A pad under a robot vacuum's bin wipes the floor damp behind it, and the owner peels it off to wash it. Positions are in mm from the robot's centre. The bin's floor is 4.5 mm above the ground and backs the pad. It is flat from 67 behind the centre, lies between rails at 101 to each side, and curves gently up beyond a radius of 136. Hook patches of 50 × 16 mm are sunk into it: three in a row 76 behind the centre, 68 apart, and two at a radius of 124, 31° to either side of straight back. Their hooks end 1 mm up inside the bin's floor, so a loop patch of the same size, 0.5 mm thick, is sewn to the pad's top to meet each. Up to 5 ml of water a minute drips from two holes, 30 to each side and 123 behind. With the bin full, the pad also carries part of the robot's tail. 100,000 a year.

The pad has to soak, spread the water sideways from two drips and press on the floor by itself. Felt does all three. At 5 mm it is squeezed by 0.5 mm, or 10%, between bin and ground, so it wipes everywhere without lifting the robot much. Under the patches it keeps its full 5 mm and only touches the ground, but pressed felt follows behind each of them.

I let it cover the whole flat of the bin's floor, because unbacked felt would only trail. It is 200 mm wide, 1 mm short of each rail, and starts where the flat starts. The rear edge is an arc of 138 mm radius. That runs 2 mm into the curve, where the floor has risen by under 0.2 mm, so the edge is still pressed down.

In the middle it is 71 mm deep, and both rows of patches fall near its edges, where a pad would otherwise roll up. The front corners are rounded by 6 mm. A die cuts it from sheet, and the five loop patches are then sewn on.

The model, in CadQuery:

```python
"""Mop."""

import cadquery as cq

BIN_Y = -60
RAIL_X = 101
BIN_RAMP = (7, 5)
MOP_T = 5
MOP_R = 138

y0, y1 = -170, BIN_Y - BIN_RAMP[0]

result = (
    cq.Workplane("XY")
    .center(0, (y0 + y1) / 2)
    .rect(2 * (RAIL_X - 1), y1 - y0)
    .extrude(MOP_T)
    .edges("|Z")
    .fillet(6)
    .intersect(cq.Workplane("XY").circle(MOP_R).extrude(MOP_T))
)
```
